A belt-driven carriage runs along a beam in a painting machine. The drive needs a cover, which also holds two position sensors. Datum: the beam's underside and its middle.
- The beam is 707 long, 124 wide and 12 thick. Each end has two M4 threads, 70 apart, at half its thickness.
- The drive reaches 88 high and to within 4 of the beam's rear end.
- A tool arm leaves along the whole right side, which must stay open.
- The carriage's highest block passes at 76. The sensors are 20 tall, look down and see metal within 5.
- The sensors sit 36 right of the middle, at 263 to the front and 95 to the rear. Each takes two M4 screws, 26 apart across the beam, and must be adjustable by 9 either way along it.
- Paint mist and shed needles fall from above.

The sensors set the height. With their top at 98.5 they end at 78.5, which leaves 2.5 to the passing block, half their range. So the hood is 100 high outside in 1.5 mm sheet, and it clears the drive by 10.

It is one DC01 blank with three flanges: the left side and both ends. The right side stays open for the arm. At 710 long the end flanges just embrace the 707 beam, and four M4 screws through them hold the hood without brackets. Removing them bares the whole drive.

Each sensor gets two slots, 24 × 4.5, along the beam. They allow 9.75 either way. By themselves they also let mist and needles in: the sensors below are only 16 wide along the beam, so one set 9 off the middle leaves 13 of each slot open. Each sensor therefore needs a cover plate under its screw heads. The plate is a piece of its own, asked of the designer who fits the sensors: 1 mm stainless sheet, 40 across the beam and 46 along it, with two central 4.5 holes 26 apart. It moves with the sensor and hides both slots at every setting: at the full 9.75 a slot's far end lies 21.75 from the plate's middle, and the plate reaches 23. Through plate and roof, M4 × 8 screws still enter the sensor by 5.5. The model is the hood alone and lacks these plates: until they are fitted, the slots let mist and needles in. The free lower corners at the open side are rounded 15, where a hand may brush them. The sheet is laser-cut, bent and powder-coated.

The model, in CadQuery:

```python
"""Hood."""

import cadquery as cq

BOTH = (-1, 1)
CLEAR = {3: 3.4, 4: 4.5, 5: 5.5, 6: 6.6, 8: 9}
SHEET = 1.5
SENSOR_HOLES = 26
BEAM_T = 12
HOOD = (130, 710, 100)
HOOD_SCREWS = 70
HOOD_SLOTS = [(36, -263), (36, 95)]  # open to mist until a loose plate, not modelled here, lies under each sensor's screw heads


def pair(distance, middle=(0, 0)):
    return [(middle[0] + s * distance / 2, middle[1]) for s in BOTH]


width, length, height = HOOD
bend = 2 * SHEET
x0, x1 = -width / 2 + bend, width / 2
y1 = length / 2 - bend

# top sheet with the left flange
top = (
    cq.Workplane("XZ")
    .moveTo(-width / 2, 0)
    .lineTo(-width / 2, height - bend)
    .tangentArcPoint((x0, height), relative=False)
    .lineTo(x1, height)
    .lineTo(x1, height - SHEET)
    .lineTo(x0, height - SHEET)
    .tangentArcPoint((-width / 2 + SHEET, height - bend), relative=False)
    .lineTo(-width / 2 + SHEET, 0)
    .close()
    .extrude(y1, both=True)
)

# end flange, its free corner rounded
end = (
    cq.Workplane("YZ", origin=(x0, 0, 0))
    .moveTo(0, height)
    .lineTo(y1, height)
    .tangentArcPoint((length / 2, height - bend), relative=False)
    .lineTo(length / 2, 0)
    .lineTo(length / 2 - SHEET, 0)
    .lineTo(length / 2 - SHEET, height - bend)
    .tangentArcPoint((y1, height - SHEET), relative=False)
    .lineTo(0, height - SHEET)
    .close()
    .extrude(x1 - x0)
    .edges("|Y and >X and <Z")
    .fillet(15)
)

hood = top.union(end).union(end.mirror("XZ"))

# sensor slots
hood = (
    hood.copyWorkplane(cq.Workplane("XY", origin=(0, 0, height)))
    .pushPoints([spot for middle in HOOD_SLOTS for spot in pair(SENSOR_HOLES, middle)])
    .slot2D(24, CLEAR[4], 90)
    .cutBlind(-SHEET)
)

# screw holes through both end flanges
hood = (
    hood.copyWorkplane(cq.Workplane("XZ", origin=(0, length / 2, 0)))
    .pushPoints(pair(HOOD_SCREWS, (0, BEAM_T / 2)))
    .circle(CLEAR[4] / 2)
    .cutBlind(length)
)

result = hood
```
